Two of these wheel bodies drive a 10 kg robotic mower through wet grass, so 40,000 are needed a year; each passes up to 5.2 N m and 150 N of side or ground load. With z measured outward along the axle from the tyre's inner edge, the zinc hub is a hexagon 19 mm across flats from z 11.5 to 20, then a 17 mm neck to z 27, where a 25 mm washer clamps it. The soft tyre is 144 mm across, 7.5 mm deep over its lugs and about 34 mm wide. A cap seats at z 30.5 with a 39.7 mm spigot and two hooks, 6 mm wide, whose outer faces stand 18.6 mm from the axis and which grip at z 20; the gearmotor's mount reaches in to z 8 within 25 mm of the axis and to z 10.5 within 14 mm.

The wheel has to grip a metal hub and a soft tyre without screws. It is therefore injection moulded round the hub's hexagon, and the tyre is moulded over it afterwards. PP-GF30 is stiff enough and cheap.

The rim is 129 mm across with a 4 mm wall, which leaves the tyre its 7.5 mm. The inside is open, so the wheel sits over the gearmotor's mount and the load stays close to the gearbox. The web lies at z 20 to 24, just where the hexagon ends, so the neck's shoulder also holds the wheel sideways.

Six ribs behind the web and six pairs of spokes in front carry load from rim to hub without thick sections. The hexagon's boss starts at z 12.5, 2 mm clear of the mount. A 24 mm pad supports the washer. A ring of 40 mm bore centres the cap, and two windows in the web let its hooks through.

The part in CadQuery (millimetres):

```python
"""Drive wheel."""

import math
import cadquery as cq

SIDES = (1, -1)
WHEEL_X = 150
STOUT = 4
DRAFT = 1
PIN_DRAFT = 0.6
GEARBOX_X = 151
SHAFT_L = 23
FLAT_FROM = 10
HUB_AF, HUB_NECK, WEB_Z, FACE_Z, RIM_R, CAP_R = 19, 17, 20, 30.5, 64.5, 20
HUB_FLOOR = 3
HUB_PROUD = 1
WHEEL_WASHER = (25, 6.4, 1.5)
HOOK_Y = 18.6
HOOK_W = 6
SIDEWALL_R = 42
SIDEWALL = 4
HUB_Z = (GEARBOX_X + FLAT_FROM + 0.5 - WHEEL_X, GEARBOX_X + SHAFT_L + HUB_FLOOR - WHEEL_X)


def tan(degrees):
    return math.tan(math.radians(degrees))


def section(*corners):
    """Half the section of a round piece: corners (r, z) or (r, z, radius), the first one sharp."""
    points = [cq.Vector(c[0], c[1], 0) for c in corners]
    profile = cq.Workplane("XZ").moveTo(points[0].x, points[0].y)
    for k in range(1, len(points)):
        p = points[k]
        if len(corners[k]) > 2:
            r = corners[k][2]
            u = (p - points[k - 1]).normalized()
            v = (points[(k + 1) % len(points)] - p).normalized()
            half = u.getAngle(v) / 2
            start, end = p - u * (r * math.tan(half)), p + v * (r * math.tan(half))
            middle = p + (v - u).normalized() * (r * (1 / math.cos(half) - 1))
            profile = profile.lineTo(start.x, start.y).threePointArc((middle.x, middle.y), (end.x, end.y))
        else:
            profile = profile.lineTo(p.x, p.y)
    return profile.close()


def post(d, z0, z1, draft=DRAFT):
    """A round boss or core pin: d holds at z0 and draws in toward z1."""
    height = abs(z1 - z0)
    cone = cq.Solid.makeCone(d / 2, d / 2 - height * tan(draft), height, cq.Vector(0, 0, z0), cq.Vector(0, 0, z1 - z0))
    return cq.Workplane(obj=cone)


def rib(a, b, t, z0, z1, draft=PIN_DRAFT):
    """A rib from a to b, t thick at its root z0."""
    length = math.dist(a, b)
    inset = abs(z1 - z0) * tan(draft)
    root = cq.Plane(
        origin=((a[0] + b[0]) / 2, (a[1] + b[1]) / 2, z0),
        xDir=(b[0] - a[0], b[1] - a[1], 0),
        normal=(0, 0, 1),
    )
    return (
        cq.Workplane(root)
        .rect(length, t)
        .workplane(offset=z1 - z0)
        .rect(length - 2 * inset, t - 2 * inset)
        .loft(ruled=True)
    )


def hexagon(across_flats, z0, z1):
    """A drafted hexagon: across_flats holds at z0 and draws in toward z1."""
    inset = abs(z1 - z0) * tan(DRAFT)
    return (
        cq.Workplane("XY", origin=(0, 0, z0))
        .polygon(6, 2 * across_flats / math.sqrt(3))
        .workplane(offset=z1 - z0)
        .polygon(6, 2 * (across_flats - 2 * inset) / math.sqrt(3))
        .loft(ruled=True)
    )


def hub_body():
    """The outside of the drive hub."""
    return hexagon(HUB_AF, HUB_Z[0], WEB_Z).union(post(HUB_NECK, WEB_Z, HUB_Z[1]))


def shoulder(r, z, radius):
    """The corner at r of a face that lies at z and falls away with the tyre's side."""
    return r, z - (r - SIDEWALL_R) * tan(SIDEWALL), radius


def wheel_rim():
    """(r, z) of the face that the tyre is moulded on."""
    return [(RIM_R, 0), shoulder(RIM_R - 0.5, FACE_Z, STOUT + 1.5), (SIDEWALL_R, FACE_Z)]


def wheel_room():
    """The room inside the wheel, reaching into its wall."""
    return section(
        (0, -1),
        (RIM_R - 1.5, -1),
        shoulder(RIM_R - 2, FACE_Z - 1.5, STOUT),
        (SIDEWALL_R - 1, FACE_Z - 1.5),
        (SIDEWALL_R - 7.5, WEB_Z + 1.5),
        (0, WEB_Z + 1.5),
    ).revolve(360, (0, 0, 0), (0, 1, 0))


def make_drive_wheel():
    hub_z, r = HUB_Z[0] + HUB_PROUD, SIDEWALL_R
    dish = [(r - 2, FACE_Z, 1.5), (r - 8, WEB_Z + STOUT, 4), (0, WEB_Z + STOUT), (0, WEB_Z), (r - 6.3, WEB_Z, 8), (r - 0.3, FACE_Z - STOUT, 1)]
    wheel = section(
        *wheel_rim(), *dish, shoulder(RIM_R - 4.4, FACE_Z - STOUT, 2), (RIM_R - STOUT, 0)
    ).revolve(360, (0, 0, 0), (0, 1, 0))
    room = wheel_room()

    # ribs behind
    back_rib = rib((11.5, 0), (RIM_R, 0), 2.8, FACE_Z, hub_z + 1).intersect(room)
    for k in range(6):
        wheel = wheel.union(back_rib.rotate((0, 0, 0), (0, 0, 1), 60 * k))

    wheel = wheel.union(hexagon(HUB_AF + 5.6, WEB_Z, hub_z))
    wheel = wheel.union(post(2 * CAP_R + 5, WEB_Z + STOUT, FACE_Z))  # ring for the hub cap

    # paired spokes
    for s in SIDES:
        spoke = rib((CAP_R, s * 2), (r - 2, s * 8), 2.8, WEB_Z + 2, FACE_Z - 0.3, 2).cut(room)
        for k in range(6):
            wheel = wheel.union(spoke.rotate((0, 0, 0), (0, 0, 1), 60 * k + 30))

    wheel = wheel.cut(post(2 * CAP_R, FACE_Z, WEB_Z + STOUT, PIN_DRAFT))
    wheel = wheel.union(post(WHEEL_WASHER[0] - 1, WEB_Z + STOUT, HUB_Z[1]))  # lies under the washer
    wheel = wheel.cut(hub_body())

    # windows for its hooks
    windows = (
        cq.Workplane("XY", origin=(0, 0, WEB_Z))
        .pushPoints([(0, s * (HOOK_Y - 1.4)) for s in SIDES])
        .rect(HOOK_W + 1, 3)
        .extrude(STOUT)
    )
    return wheel.cut(windows)


result = make_drive_wheel()
```
